Sliding heads on a positioner need a fixed end to their inward travel. This block is that end. It sits on the upright front plate of a beam. Take x along the travel and z upward from the middle of its seat.

- The front plate has four M20 threads at x = ±52, z = ±35.
- The head arrives with the edge of a 30 mm plate, whose middle runs 99 mm out from the front plate, at z = 0. At the end of travel the edge is at x = 171.
- An M16 hexagon screw with a locknut is the contact, so that the end can be set by some millimetres.
- The head's feed can push with 30 kN.
- A rail seat begins at x = 128, above z = 50.
- Quantity: 400 a year.

The push acts 99 mm off the seat, so it tips the block with 30 kN x 99 mm = 3 kN m. The block pivots on its far edge, 126 mm from the pair of bolts on the head's side, which then take about 12 kN each. M20 bolts carry that easily.

A welded bracket would need several plates and a machined boss. A solid block of S355, flame cut from 125 mm plate to 148 x 124 mm, needs only holes, drilled in a jig. Long M20 bolts pass right through it.

The M16 thread lies in the end face, 99 mm above the seat, so the screw meets the head's plate at mid-thickness. It is 40 mm deep and passes between the bolt holes with 16 mm of steel on either side. The end face is at x = 74, which leaves 97 mm for screw, locknut and wrench.

The model, in build123d:

```python
"""Stop block. Its seat lies at z = 0, with the origin in the middle. Here z points out from the front plate, x along the travel toward the head, and y upward, which is the brief's z."""

import math
from functools import cache
from typing import NamedTuple
from build123d import *

ELBOW_OFFSET = 200
FLANGE = 105
PITCH = {3: 0.5, 4: 0.7, 5: 0.8, 6: 1, 8: 1.25, 10: 1.5, 12: 1.75, 16: 2, 20: 2.5}
TAP_DRILL = {3: 2.5, 4: 3.3, 5: 4.2, 6: 5, 8: 6.8, 10: 8.5, 12: 10.2, 16: 14, 20: 17.5}
CLEAR = {3: 3.4, 4: 4.5, 5: 5.5, 6: 6.6, 8: 9, 10: 11, 12: 13.5, 16: 17.5, 20: 22}
SPOT_FACE = {3: 6.5, 4: 8, 5: 10, 6: 11, 8: 15, 10: 18, 12: 20, 16: 26, 20: 40}
WASHER = {12: (13, 24, 2.5), 16: (17, 30, 3), 20: (21, 37, 3)}  # bore, outside, thickness
FIT = 0.04  # play of a pilot in its seat, off the shaft
WIDE_FIT = 0.2  # the same, for a milled spigot
PRESS = 0.05  # of a turned tube in a bored seat
SEAT = 3  # depth of a seat that is milled in a weldment
X = Vector(1, 0, 0)
Y = Vector(0, 1, 0)


def face_at(origin, normal):
    """A work plane with that outward normal; its own x is the piece's x, or y where the normal lies along x."""
    return Plane(origin, x_dir=Y if abs(normal.X) > 0.9 else X, z_dir=normal)


def polar(radius, angle):
    return radius * math.cos(math.radians(angle)), radius * math.sin(math.radians(angle))


def circle_of(count, diameter, start=0):
    return tuple(polar(diameter / 2, start + k * 360 / count) for k in range(count))


def grid(us, vs):
    return tuple((u, v) for u in us for v in vs)


def corners(u, v):
    return grid((-u, u), (-v, v))


def outline(points):
    """A flat face through (u, v) corners; a third number rounds that corner."""
    with BuildSketch() as sketch:
        Polygon(*(p[:2] for p in points), align=None)
        for u, v, radius in (p for p in points if len(p) == 3):
            fillet(sketch.vertices().sort_by_distance((u, v, 0))[0], radius)
    return sketch.face()


def turned(profile, plane=Plane.XY):
    """The solid that a (radius, height) profile sweeps about the plane's normal."""
    with BuildPart() as part:
        revolve(Plane.XZ * outline(profile), Axis.Z)
    return plane * part.solid()


def sleeve(outer, inner, z0, z1, plane=Plane.XY):
    return turned([(inner / 2, z0), (outer / 2, z0), (outer / 2, z1), (inner / 2, z1)], plane)


def prism(points, z0, z1, plane=Plane.XY, taper=0):
    """An outline drawn from z0 to z1 along the plane's normal."""
    with BuildPart() as part:
        extrude(plane.offset(z0) * outline(points), abs(z1 - z0), dir=plane.z_dir * math.copysign(1, z1 - z0), taper=taper)
    return part.solid()


def oblong(u0, u1, v0, v1, radius=0):
    return [(u, v, radius) if radius else (u, v) for u, v in ((u0, v0), (u1, v0), (u1, v1), (u0, v1))]


class Holes(NamedTuple):
    """Holes that go in from a face. kind: drill, ream or tap (d is the thread, depth its length); seat: a spot face or counterbore above the face, across and high; deep: how far from the face the drill goes for a thread."""
    face: Plane
    at: list
    d: float
    depth: float
    kind: str = "drill"
    through: bool = True
    seat: tuple = ()
    deep: float = 0
    point: float = 140

    @property
    def drill(self):
        return TAP_DRILL[self.d] if self.kind == "tap" else self.d

    @property
    def drilled(self):
        return self.deep or self.depth + (0 if self.through else 3 * PITCH[self.d] if self.kind == "tap" else 1 if self.kind == "ream" else 0)

    def solids(self):
        r, core = self.d / 2, self.drill / 2
        top = [(0, self.seat[1]), (self.seat[0] / 2, self.seat[1]), (self.seat[0] / 2, 0)] if self.seat else [(0, 0)]
        run_out = [(core, -self.depth), (core, -self.drilled)] if self.kind == "tap" else [(r, -self.drilled)] * (self.kind == "ream")
        end = [(0, -self.depth)] if self.through else [*run_out, (0, -self.drilled - core / math.tan(math.radians(self.point / 2)))]
        hole = turned([*top, (r, 0), (r, -self.depth), *end])
        return [self.face.location * Pos(u, v) * hole for u, v in self.at]

    def threads(self):
        ends = [[list(self.face.from_local_coords((u, v, z))) for z in (0, -self.depth)] for u, v in self.at]
        return [{"male": False, "d": self.d, "pitch": PITCH[self.d], "from": a, "to": b} for a, b in ends]


def tapped(face, at, size, depth, through=False):
    return Holes(face, at, size, depth, "tap", through)


def clearance(face, at, size, depth, sunk=0, washer=False):
    return Holes(face, at, CLEAR[size], depth, seat=(WASHER[size][1] + 1 if washer else SPOT_FACE[size], sunk) if sunk else ())


def machine(features):
    """Cuts the features from the part that is being built."""
    for feature in features:
        add(feature.solids(), mode=Mode.SUBTRACT)


class Wave(NamedTuple):
    """A strain wave gear with its crossed roller bearing. The case's rear face is at z = 0, the output toward +z."""
    name: str
    ratio: float
    case: float
    case_long: float
    output: float
    length: float
    shaft: float
    shaft_back: float
    hollow: float
    case_screws: tuple  # size, places
    output_screws: tuple
    grams: float


ROLL_GEAR = Wave("hollow strain wave reducer size 32, 50:1, with crossed roller bearing and an output for 8 M6 on 78", 50, 142, 26, 110, 48, 45, 33, 36, (5, circle_of(12, 132)[1:]), (6, circle_of(8, 78)), 4500)
BEND_GEAR = Wave("strain wave reducer SHG-20-50-2UH, hollow", 50, 90, 17, 70, 32, 30, 21, 21, (3, circle_of(12, 84, 15)),
                 (3, tuple(p for p in circle_of(16, 62, 11.25) if abs(p[1]) < 20)), 1380)  # the output's screws that lie under the wrist's lid
TWIST_GEAR = Wave("strain wave reducer size 20, 50:1, with crossed roller bearing and an output for 8 M4 on 60", 50, 93, 31, 70, 36, 22, -1, 8, (5, circle_of(8, 82, 22.5)), (4, circle_of(8, 60, 22.5)), 980)
SWIVEL_PIN = 25
SWIVEL_PIN_LONG = 70
SWIVEL_MODULE, SWIVEL_PINION_TEETH, CENTRE_GEAR_TEETH = 2, 32, 128
CLAMP_HALF = 42
NOSE_PILOT = 184


def roll_face(x, way=1, z=ELBOW_OFFSET):
    return face_at((x, 0, z), X * way)


STOP_SPIGOT = 36
BELT_PITCH = 5
MOTOR_PULLEY_TEETH = 20
BEND_PULLEY_TEETH = 36
TWIST_X = 57  # the rear face of its reducer
BEND_GUARD_SEAT = 17


def wave_recess(w):
    return {ROLL_GEAR.name: 60, BEND_GEAR.name: 34, TWIST_GEAR.name: 28}[w.name]


def tip_radius(module, teeth):
    return module * (teeth + 2) / 2


r = tip_radius(SWIVEL_MODULE, SWIVEL_PINION_TEETH)
r = tip_radius(SWIVEL_MODULE, CENTRE_GEAR_TEETH)
ROLL_MODULE, ROLL_PINION_TEETH, ROLL_GEAR_TEETH = 1, 40, 72
r = tip_radius(ROLL_MODULE, ROLL_PINION_TEETH)
r = tip_radius(ROLL_MODULE, ROLL_GEAR_TEETH)


def pulley_radius(teeth):
    return teeth * BELT_PITCH / 2 / math.pi - 0.57


r = pulley_radius(MOTOR_PULLEY_TEETH)
r = pulley_radius(BEND_PULLEY_TEETH)
STOP_PIN_D = 44
STOP_PIN_LONG = 42
r, s, z = STOP_PIN_D / 2, (STOP_SPIGOT - FIT) / 2, STOP_PIN_LONG
SWIVEL_PIN_PRESS = 0.06
r, z = (SWIVEL_PIN + SWIVEL_PIN_PRESS) / 2, SWIVEL_PIN_LONG
SLIDER = 40
SLIDER_FOOT = 56
r, s = SLIDER / 2, SLIDER_FOOT / 2
NOSE_LONG = 140
NOSE_SPIGOT = 8
ROLL_SEAT_Z = 36
ROLL_PLATE_THICK = 10
NOSE_BEARING = (110, 150, 20)  # 6922
r, s = (NOSE_PILOT - WIDE_FIT) / 2, NOSE_BEARING[1] / 2
ROLL_GUARD_SEAT, ROLL_SEAL = 33, (32, 45, 7)
ROLL_SHAFT_Z = ROLL_SEAT_Z + ROLL_GEAR.length
ROLL_WEB = 12
r, s, z = NOSE_BEARING[0] / 2, (wave_recess(ROLL_GEAR) - FIT) / 2, NOSE_LONG - ROLL_SHAFT_Z
r, s, h, z = ROLL_SEAL[0] / 2, (ROLL_GUARD_SEAT + PRESS) / 2, 12.5, ROLL_PLATE_THICK + NOSE_SPIGOT + ROLL_SHAFT_Z + ROLL_WEB + 5
r, s, h, z = BEND_GEAR.hollow / 2 - 1, (BEND_GUARD_SEAT + PRESS) / 2, 7, BEND_GEAR.length
FLANGE_THICK, FLANGE_SPIGOT, FLANGE_BORE = FLANGE - TWIST_X - TWIST_GEAR.length, 50, 25  # the face is ISO 9409-1-40-4-M6
r, s, z = (FLANGE_SPIGOT - FIT) / 2, (wave_recess(TWIST_GEAR) - FIT) / 2, FLANGE_THICK


def flat_plate(thick, shape, windows=(), holes=()):
    """A plate from z = 0 up. shape and windows: lists of corners, or (u, v, diameter) for round ones."""
    with BuildPart() as part:
        for k, cut in enumerate((shape, *windows)):
            solid = prism(cut, 0, thick) if isinstance(cut, list) else sleeve(cut[2], 0, 0, thick, Plane((*cut[:2], 0)))
            add(solid, mode=Mode.SUBTRACT if k else Mode.ADD)
        machine(holes)
    return part.part


DRESS_SLEEVE = 28
r, z, s = DRESS_SLEEVE + 1, DRESS_SLEEVE + 1, CLAMP_HALF + 9
MOUNT_SEAT = 56
r, s = (FLANGE_BORE - FIT) / 2, MOUNT_SEAT / 2
HEAVY = 30
STOP_HALF = 74
STOP_THICK = 125
STOP_BOLTS = corners(52, 35)
CARRIAGE_HIGH = 60
SADDLE_BACK = 2 * SEAT - HEAVY - CARRIAGE_HIGH
STOP_HOLES = {"bolt holes": clearance(Plane.XY.offset(STOP_THICK), STOP_BOLTS, 20, STOP_THICK), "stop screw": tapped(roll_face(STOP_HALF, 1, HEAVY / 2 - SADDLE_BACK), [(0, 0)], 16, 40)}


@cache
def make_stop_block():
    return flat_plate(STOP_THICK, oblong(-STOP_HALF, STOP_HALF, -62, 62), [], STOP_HOLES.values())


result = make_stop_block()
```
